Every robot leaves the works with its own number, year and mass on a small plate at the front of its base. We need the blank.
- It goes on a flat painted wall with two M4 threads, 96 mm apart on a level line. The screw heads are 7 mm across.
- Clear field for the characters between the heads: at least 80 × 40 mm.
- The characters must stay legible for the robot's life, in a weld shop with dust, spatter and wiping with solvent.
- No sharp edges or corners.
- Yearly need: 200.

Paint would be wiped or burnt off in time, so the plate stays bare and its characters go into the metal. Aluminium 5052-H32 doesn't rust and is soft enough to mark, and 1.5 mm is thick enough to take the marking and lie flat.

The size follows from the screws. Holes of 4.5 mm stand 96 mm apart, and a length of 110 mm leaves 7 mm from their centres to the ends. Between the screw heads 96 − 7 = 89 mm stay free, and the height is 50 mm, so the 80 × 40 mm field fits with a margin.

The laser cuts outline and holes in one go, with 4 mm corner radii. Tumbling then takes off the burr, which is all the finish it needs.

CAD program (build123d, mm):

```python
"""Serial plate."""

import math
from build123d import *

CLEAR = {3: 3.4, 4: 4.5, 5: 5.5, 6: 6.6, 8: 9, 10: 11, 12: 13.5, 16: 17.5, 20: 22}
DATA_PLATE_T = 1.5
SERIAL_PLATE = (110, 50)
SERIAL_PITCH = 96
TOP = Plane.XY
CUT = Mode.SUBTRACT


def sin(degrees):
    return math.sin(math.radians(degrees))


def cos(degrees):
    return math.cos(math.radians(degrees))


def polar(radius, angle, about=(0, 0)):
    return about[0] + radius * cos(angle), about[1] + radius * sin(angle)


def ring(pcd, count, start=0, about=(0, 0)):
    return [polar(pcd / 2, start + 360 * k / count, about) for k in range(count)]


def pair(pitch, about=(0, 0)):
    return ring(pitch, 2, 0, about)


def outline(corners, inset=0):
    """A polygon through corners (u, v) or (u, v, radius)."""
    with BuildSketch() as sketch:
        points = [c[:2] for c in corners]
        clockwise = sum(a[0] * b[1] - a[1] * b[0] for a, b in zip(points, points[1:] + points[:1])) < 0
        Polygon(*(points[::-1] if clockwise else points), align=None)
        for u, v, radius in (c for c in corners if len(c) > 2 and c[2]):
            fillet(sketch.vertices().sort_by_distance((u, v, 0))[0], radius)
        if inset:
            offset(amount=-inset)
    return sketch.sketch


def oblong(u0, u1, v0, v1, radius=0):
    return outline([(u0, v0, radius), (u1, v0, radius), (u1, v1, radius), (u0, v1, radius)])


def centred(width, height, radius=0):
    return oblong(-width / 2, width / 2, -height / 2, height / 2, radius)


def prism(plane, sketch, start, end, draft=0, edge=0, mode=Mode.ADD):
    """Extrudes a sketch between two levels of a plane; it narrows by draft and its far edge is rounded."""
    with BuildPart() as slab:
        extrude(sketch, amount=abs(end - start), dir=(0, 0, 1), taper=draft)
        if edge:
            fillet(slab.faces().sort_by(Axis.Z)[-1].edges(), edge)
    solid = slab.part if end > start else slab.part.mirror(Plane.XY)
    add(solid.moved(plane.offset(start).location), mode=mode)


def discs(plane, d, start, end, at=((0, 0),), mode=Mode.ADD):
    low = plane.offset(min(start, end))
    add([Solid.make_cylinder(d / 2, abs(end - start), low.shift_origin(low.from_local_coords(p))) for p in at], mode=mode)


def holes(plane, d, start, end, at=((0, 0),)):
    discs(plane, d, start, end, at, CUT)


with BuildPart() as plate:
    prism(TOP, centred(*SERIAL_PLATE, 4), 0, DATA_PLATE_T)
    holes(TOP, CLEAR[4], 0, DATA_PLATE_T, pair(SERIAL_PITCH))

result = plate.part
```
